The autoclave's condensate bottle and drain stand behind a front door. Design the door's body, 400 a year.

Datum is the upright hinge axis, at the top of the lower pin's collar. The pins are 6 mm thick and reach 10 mm into the door. The upper collar is 695.5 mm up. Fixed posts stand 14 mm to the left of the axis and 362 mm to the right. The front plane is 9 mm in front of it.

The bottle's level must be readable with the door shut. The bottle's base is 34 mm up and its marks, 296 mm to the right, at 164 and 209 mm. Its face stands 29.5 mm behind the front plane. A 32 mm drain plug reaches to 5.5 mm behind the front plane, 59 mm right and 150 mm up.

The door opens past 90° until it meets the left post, and shuts on a 12 N push latch at the right, whose magnet holds a strike, a separate part welded inside the skin. It gets splashed.

The drain plug leaves 5.5 mm behind the front plane, so the door must be a thin skin, stiffened only round its edge. I fold a shallow pan from 1.2 mm DC01 with flanges 18 mm deep. The plug keeps 4.3 mm of air.

The top and bottom flanges also hold the hinge: each has a 6.3 mm hole for its 6 mm pin. The pan is 694.5 mm high and rests on the lower collar, with 1 mm of play under the upper one.

The pan is 368 mm wide, which leaves 4 mm to each post. As it opens, the front left corner swings toward the post. With its 2.4 mm bend radius the corner reaches 12.5 mm from the axis, and the post is 14 mm away.

An upright slot, 22 × 270 mm, shows the bottle from its base to above the upper mark, also to someone standing at the autoclave. Eyes 1.6 m above the floor and half a metre before the door are 1.34 m above the mark and look down at it at 68°. The bottle stands 29.5 mm behind the front plane, so the slot must reach 75 mm above the mark. It ends 88 mm above it, which keeps the mark in view to 71°. A 190 mm slot from the same lower end would stop 8 mm above the mark and hide it from anyone who looks down at more than 16°.

It is laser cut, folded on the press brake and powder coated.

The model, in CadQuery:

```python
"""Door. The origin is on the floor under the middle of the autoclave, with y to the rear; the brief's datum is at (-174, -311, 49.5)."""

import cadquery as cq

FRONT = -320
PANEL = 1.2
DOOR_HALF = 184
DOOR_Z = 49.5
DOOR_TOP = 744
DOOR_DEEP = 18
PIVOT_X, PIVOT_Y = -174, -311
SLOT_X = 122
SLOT_Z = 212
EDGE_BREAK = 0.3  # on the cabinet's cut edges


def break_edges(part, t):
    """Chamfers outline and windows of a sheet piece on both faces."""
    rims = part.faces().filter(lambda f: 2 * f.Area() < t * f.outerWire().Length())
    edges = rims.edges().filter(lambda e: abs(e.Length() - t) > 0.001)  # not those across the sheet
    return part.newObject(edges.vals()).chamfer(EDGE_BREAK)


def front_pan(half, z0, z1, deep):
    """The skin of the door with its two upright flanges."""
    return (
        cq.Workplane("XY", origin=(0, FRONT, z0))
        .box(2 * half, deep, z1 - z0, centered=(True, False, False))
        .edges("|Z and <Y")
        .fillet(2 * PANEL)
        .faces("|Z or >Y")
        .shell(-PANEL)
    )


# the skin again, with the flanges at top and bottom
folded = (
    cq.Workplane("XY", origin=(0, FRONT, DOOR_Z))
    .box(2 * (DOOR_HALF - 3), DOOR_DEEP, DOOR_TOP - DOOR_Z, centered=(True, False, False))
    .edges("|X and <Y")
    .fillet(2 * PANEL)
    .faces("|X or >Y")
    .shell(-PANEL)
)

# shows the level in the bottle; reaches far above the upper mark, for eyes that look down at it
slot = (
    cq.Workplane("XZ", origin=(SLOT_X, FRONT, SLOT_Z))
    .slot2D(270, 22, 90)
    .extrude(-PANEL)
)

pivot = (
    cq.Workplane("XY", origin=(PIVOT_X, PIVOT_Y, DOOR_Z))
    .circle(6.3 / 2)
    .extrude(DOOR_TOP - DOOR_Z)
)

part = front_pan(DOOR_HALF, DOOR_Z + 3, DOOR_TOP - 3, DOOR_DEEP).union(folded).cut(slot)

# the small round holes are drawn plain, so they follow the chamfers
result = break_edges(part, PANEL).cut(pivot)
```
